This rib closes the inner end of a drone's detachable wing. Measure aft from the leading edge and up from the chord plane, in mm.

The section is a four-digit type of 285 chord, 22 above the plane and 12 below at its thickest. The 0.5 mm formed skins are uneven inside by some tenths. These pass through or enter the rib:

| Neighbour | Aft | Up |
|---|---|---|
| Lock pin, 8 across | 57.6 | 6 |
| Main sleeve, 22 across | 100.6 | 4 |
| Spar tenon, 3 × 12 high, 4.7° off square | 126.1 | 3.5 |
| Connector shell, 56.3 × 9.3 | 164.2 | 3.3 |
| Rear sleeve, 14 across | 207.6 | 3.1 |

The connector's flange lies 3.35 outboard of the joint face, behind the rib. At 3 g the wing passes about 160 N of lift here. The same rib must serve both wings: 200 a year.

Every neighbour crosses this piece square or nearly so, which makes it a flat plate with holes: 3 mm plywood, laser-cut. That thickness fits in front of the connector's flange. A flat plate also serves both wings, turned over.

The skins aren't exact inside, so the rib doesn't try to touch them all round. One 10 mm seat above and one below stand 0.1 mm off the nominal skin and set the height. Elsewhere a 0.5 mm gap is filled with adhesive.

Sleeve and pin holes have 0.2 mm of clearance, for glue round the sleeves and for the pin to slide. The spar's mortise is 3.6 mm wide, because the tenon enters at a slant. The connector's opening leaves 0.1 mm round the shell.

The tightest place is over the rear sleeve, where about 1.5 mm of wood remains; the glued sleeve backs it. If the main sleeve took all 160 N, it would bear on the wood with 160 / (22 × 3) = 2.4 MPa. There is also a 13 mm hole ahead of the lock pin.

CAD program (build123d, mm):

```python
"""Wing root rib.

In the finished plate x runs aft from a point 162.6 behind the leading edge, and y up from the chord plane."""

import math
from build123d import *

SEAM = 0.1  # glue line or play between flat faces
BOND = 0.5  # filled bond line along spar and ribs, for the inner face of a formed skin is not exact
PAD = 10  # length of the seats by which a rib finds its skins
PLY = 3  # birch plywood of the rib
WING_ROOT = 105
WING_TIP = 1250
ROOT_CHORD, ROOT_TE, TAPER, TE_SWEEP = 285, 122, 0.107, 1.8
TIP_FROM = 850
TIP_FULLNESS = 2.5
THICKNESS, UPPER_SHARE, TE_HALF = 0.12, 0.65, 0.6  # 12% section with 2% camber
WING_SKIN = 0.5
TENON = 6
MAIN_D, REAR_D = 20, 12
JOINERS = [(-62, 4, MAIN_D), (45, 3.1, REAR_D)]
SLEEVE_WALL = 1
SPAR_Y = -36.5
SPAR_LAP = 3.5
SPAR_PLAY = 0.4
RIB_PADS = [([0.39], [0.42]), ([0.3], [0.31]), ([0.3, 0.41], [0.31]), ([0.77], [0.57]), ([0.55, 0.63], [0.55, 0.62]), ([0.31, 0.84], [0.42, 0.63])]
ROOT_PLUG_Y = 1.6
ROOT_PLUG_Z = 3.3
ROOT_SUB = (69.3, 63.5, 55.4, (-23, -16.1, 16.1, 23))
SUB_SHELL = 8.4
SUB_METAL = 0.45
LOCK_Y = -105
LOCK_Z = 6
LOCK_D = 8


def naca(t):
    """Height of the four-digit section, 1 at its thickest, at the chord fraction t squared."""
    return 10 * (0.2969 * t - 0.126 * t ** 2 - 0.3516 * t ** 4 + 0.2843 * t ** 6 - 0.1036 * t ** 8)


def foil_point(plan, x, t, side, inset):
    """(y, height) on one side of the section that plan gives at x, moved in by inset square to the surface."""
    def outside(x, t):
        le, te, top, bottom = plan(x)
        return le + (te - le) * t * t, (top if side > 0 else bottom) * naca(t) + TE_HALF * t * t
    (y, z), (y0, z0), (y1, z1), (y2, z2) = outside(x, t), outside(x, t - 1e-4), outside(x, t + 1e-4), outside(x - 0.01, t)
    ny, nz = (v / math.hypot(y1 - y0, z1 - z0) for v in (z1 - z0, y0 - y1))
    depth = inset * math.hypot(1, (ny * (y2 - y) + nz * (z2 - z)) / 0.01)
    return y + ny * depth, z + nz * depth


def crossing(f, a, b):
    """Where f changes from negative at a to positive at b."""
    for _ in range(40):
        a, b = (a, (a + b) / 2) if f((a + b) / 2) > 0 else ((a + b) / 2, b)
    return b


def foil_side(plan, x, side, inset=0, end=1):
    """Thirteen points from the leading edge aft, on the upper (1) or lower (-1) side."""
    start = crossing(lambda t: foil_point(plan, x, t, side, inset)[1], 0, 0.5) if inset else 0
    points = [foil_point(plan, x, start + (end - start) * k / 12, side, inset) for k in range(13)]
    return [Vector(x, y, side * z * bool(k)) for k, (y, z) in enumerate(points)]


def foil_edge(points):
    return Edge.make_spline(points, parameters=list(range(len(points))))


def foil_wire(plan, x, inset=0, tail=1.6):
    """A whole section at x; inside a wall it ends where it has narrowed to tail."""
    end = crossing(lambda t: tail - sum(foil_point(plan, x, t, s, inset)[1] for s in (1, -1)), 0.6, 1) if inset else 1
    upper, lower = (foil_side(plan, x, s, inset, end) for s in (1, -1))
    upper[0] = lower[0] = max(upper[0], lower[0], key=lambda p: p.Y)
    return Wire([foil_edge(upper), Edge.make_line(upper[-1], lower[-1]), foil_edge(lower)])


def wing_plan(x):
    """Leading edge, trailing edge, height and depth of the wing at x."""
    rounding = (max(x - TIP_FROM, 0) / (WING_TIP - TIP_FROM)) ** TIP_FULLNESS
    chord = (ROOT_CHORD - TAPER * (x - WING_ROOT)) * max(1 - rounding, 0) ** (1 / TIP_FULLNESS)
    te = ROOT_TE + math.tan(math.radians(TE_SWEEP)) * (x - WING_ROOT)
    return te - chord, te, chord * THICKNESS * UPPER_SHARE, chord * THICKNESS * (1 - UPPER_SHARE)


def rib_section(plan, x, wall, pads=(), gap=BOND, seat=(PAD, SEAM)):
    """A rib's outline, laid flat: seats toward each skin, and a bond line elsewhere."""
    flat, (le, te, _, _) = Plane((x, 0, 0), x_dir=(0, 1, 0), z_dir=(1, 0, 0)), plan(x)
    full, seated = (flat.to_local_coords(Face(foil_wire(plan, x, wall + less, 3))) for less in (gap, seat[1]))
    with BuildSketch() as outline:
        if pads:
            with Locations([(le + share * (te - le), 25 * side) for shares, side in zip(pads, (1, -1)) for share in shares]):
                Rectangle(seat[0], 50)
            add(seated, mode=Mode.INTERSECT)
        add(full)
    return outline.sketch


def plate(outline, windows=(), holes=(), slots=(), thickness=PLY):
    """A flat piece: windows (x, y, width, height, radius), holes (x, y, diameter) and mortises (x, y, width, height)."""
    with BuildPart() as piece:
        with BuildSketch():
            add(outline)
            for x, y, w, h, r in windows:
                with Locations((x, y)):
                    RectangleRounded(w, h, r, mode=Mode.SUBTRACT)
            for x, y, d in holes:
                with Locations((x, y)):
                    Circle(d / 2, mode=Mode.SUBTRACT)
            for x, y, w, h in slots:
                with Locations((x, y)):
                    Rectangle(w + 0.2, h + 0.2, mode=Mode.SUBTRACT)
        extrude(amount=thickness / 2, both=True)
    return piece.part


wall = WING_SKIN
x = WING_ROOT + SEAM + PLY
pads = RIB_PADS[0]
play = SUB_METAL + SEAM
slots = [(SPAR_Y, SPAR_LAP, PLY + SPAR_PLAY, 2 * TENON)]

holes = [*((y, z, d + 2 * SLEEVE_WALL + 0.2) for y, z, d in JOINERS), (LOCK_Y, LOCK_Z, LOCK_D + 0.2), (-133, 4.5, 13)]
with BuildSketch() as outline:
    add(rib_section(wing_plan, x, wall, pads))
    with Locations((ROOT_PLUG_Y, ROOT_PLUG_Z)):
        RectangleRounded(ROOT_SUB[2] + 2 * play, SUB_SHELL + 2 * play, 2, mode=Mode.SUBTRACT)

result = plate(outline.sketch, holes=holes, slots=slots)
```
